Two flat stays run from a sonar mast back to the front edge of a boat's deck. Each ends in a pad that fastens it there. Distances are from the boat's centreline.

- Stay: 6 mm aluminium plate on edge, from 45 to 51 mm out, welded square to the pad's front.
- Deck edge: a 50 x 50 x 3 mm aluminium box section across the boat. It may be drilled where the pad needs it, and nuts can be reached through holes in its back.
- The other stay's pad mirrors this one, so nothing may cross the centreline.
- When the sonar hits the ground, the stay pulls the pad forward with 0.8 kN and pushes it up with 1.1 kN.
- The stay must come off with hand tools. Salt spray.

Twelve are needed a year.

The forward pull tries to bend the pad between its screws, so screws belong close on both sides of the stay. I set them 20 mm inboard and 30 mm outboard of its middle, which leaves room for the weld and a socket. Between them the pull makes 800 N x 20 x 30 / 50 = 9.6 N m. A plate 48 mm high and 6 mm thick then sees 33 MPa, acceptable beside a weld.

I drew a third M6 screw further outboard, at 118 mm, for the upward push, but it hardly helps. Two screws share the 1.1 kN as 0.66 and 0.44 kN, which is little for M6. With the third, the inboard screw takes 0.70 kN and the third only 0.05 kN. As drawn, the pad is 122 mm long and covers 14 to 136 mm: strong enough, but longer than it need be. Before it is made, leave out the third screw with its holes in pad and deck edge, and end the pad at 92 mm, which makes it 78 mm long.

At 48 mm high it sits just within the 50 mm deck edge. I cut it by laser from 5052, which welds well to the stay, with 5 mm corners and 6.6 mm holes. Turned over, the same piece serves the other side.

CAD program (CadQuery, mm):

```python
"""Stay pad.

x points outboard from the pad's middle, which is 75 mm from the boat's centreline. The face on z = 0 lies against the deck edge.
"""

import cadquery as cq

CLEAR = {3: 3.4, 4: 4.5, 5: 5.5, 6: 6.6, 8: 9, 10: 11}  # clearance holes
STAY_T = 6
STAY_PAD = (122, 48)
STAY_PAD_SCREWS = (-47, 3, 43)

result = (
    cq.Workplane("XY")
    .rect(*STAY_PAD)
    .extrude(STAY_T)
    .edges("|Z")
    .fillet(5)
    .cut(
        cq.Workplane("XY")
        .pushPoints([(x, 0) for x in STAY_PAD_SCREWS])
        .circle(CLEAR[6] / 2)
        .extrude(STAY_T)
    )
)
```
